- Sits under a drone's blow-moulded HDPE tank and rests on a load cell's stud.
- Datum: stud axis, at the tank's underside. z points down.
- The underside is flat to 5.4 mm outside the stud axis, seen from the tank's middle. From there it curves up with an 18 mm radius.
- Stud: steel, 10 mm across, with its tip at z 3. The tip's edge is rounded to 4 mm radius, which leaves a flat 2 mm across. The cell's body starts at z 19.
- A 5.5 mm cross hole in the stud at z 11.5 takes a 4 mm retaining pin, which runs toward the tank's middle and is fitted at two of the three feet. The pin stops the tank lifting off but must not carry its weight.
- The foot locates the tank across that direction. Along it, the tank grows and shrinks by up to 1.5 mm between 0 and 45 °C and must not push the stud sideways.
- Up to 240 N downward.
- The tank is lowered on blind, by hand.
- Pesticide, fertiliser, washing.
- Each tank needs three: 90,000 a year.

The tank is HDPE, so the foot is too. It can then be hot-plate welded on, with no hole in the tank and no glue, which hardly holds on this plastic. A 26 × 24 mm flange, 3 mm thick, gives the weld its area and backs the steel plate that the stud presses on. About 450 mm² of it welds, because the tank curves away from its outer 6.6 mm and leaves a gap of up to 1.2 mm there. The stud always presses inside the welded part of the flange.

Below it is a socket with 3.2 mm walls. Its slot is 10.4 mm wide, which guides the 10 mm stud with 0.2 mm each side. It is 15 mm long, which leaves 2.5 mm each way toward and away from the tank's middle. That covers the 1.5 mm of growth.

A 45° lead-in round the mouth catches the stud when the tank comes down. The socket ends 1.5 mm above the cell's body, so all the weight goes through the stud.

The 4.1 mm pin hole is drilled after moulding, which saves a slide in the tool.

Bare HDPE is too soft a floor for the stud. 240 N on the tip's 2 mm flat is 76 MPa, and HDPE yields at about 25 MPa. The tip would sink in by some 0.1 mm, until its rounded edge carries too, and catch when the tank grows. It would not use up the 0.75 mm that keeps the weight off the pin: that deep, it would press on 35 mm² with only 7 MPa. So the slot's floor lies at z 2, which leaves 2 mm of the flange there, and takes a 1 mm plate of spring-hard stainless steel that fills the slot, with toothed edges that hold it in. The stud bears on the plate at z 3, and the plate spreads the load over some 150 mm², at 1.6 MPa on average. The plate is a piece of its own, pressed in after moulding; the model below is the HDPE foot with the room for it.

The part in CadQuery (millimetres):

```python
"""Tank foot. The origin is the brief's datum, but Z points up here, so the brief's z 3 is Z -3. The slot and the pin run along Y."""

import math
import cadquery as cq

DRAFT = 1.5
CELL_H = 30
CELL_TIP = 27
FOOT_SLOT = (10.4, 15)
FOOT_H = 17.5
FOOT_WALL = 3.2
FOOT_PLATE_T = 1  # steel plate on the slot's floor, a piece of its own
KEEPER_D = 4
KEEPER_DROP = 11.5


def pad(length, width, radius, height, draft=DRAFT, z=0):
    """A drafted rectangle with round corners; a negative height points down."""
    plane = cq.Plane(origin=(0, 0, z), xDir=(1, 0, 0), normal=(0, 0, math.copysign(1, height)))
    outline = cq.Sketch().rect(length, width).vertices().fillet(radius)
    return cq.Workplane(plane).placeSketch(outline).extrude(abs(height), taper=draft)


def gate_land(x, width, z=0, y=0, height=2.2):
    """A small flat without draft at the piece's end, where the runner is cut off."""
    return (
        cq.Workplane("XY", origin=(x - math.copysign(0.5, x), y, z))
        .box(1, width, height, centered=(True, True, False))
    )


def tank_foot_moulding():
    """Hot-plate welded under the tank. The three slots point at its middle, so it can grow and shrink without loading the cells sideways."""
    floor, (width, length) = CELL_TIP - CELL_H, FOOT_SLOT
    return (
        pad(26, 24, 4, floor)
        .union(gate_land(13, 4, -2.2))
        .union(pad(width + 2 * FOOT_WALL, length + 2 * FOOT_WALL, 5, -FOOT_H - floor, 0.6, z=floor))
        # with room for the plate, on which the stud bears at floor
        .cut(pad(width, length, 2, -FOOT_H - floor - FOOT_PLATE_T, -0.6, z=floor + FOOT_PLATE_T))
        .cut(pad(width + 3.2, length + 3.2, 3.6, 2, 45, z=-FOOT_H))  # lead-in
    )


keeper_hole = (
    cq.Workplane("XZ", origin=(0, 0, -KEEPER_DROP))
    .circle(KEEPER_D / 2 + 0.05)
    .extrude(15, both=True)
)

result = tank_foot_moulding().cut(keeper_hole)
```
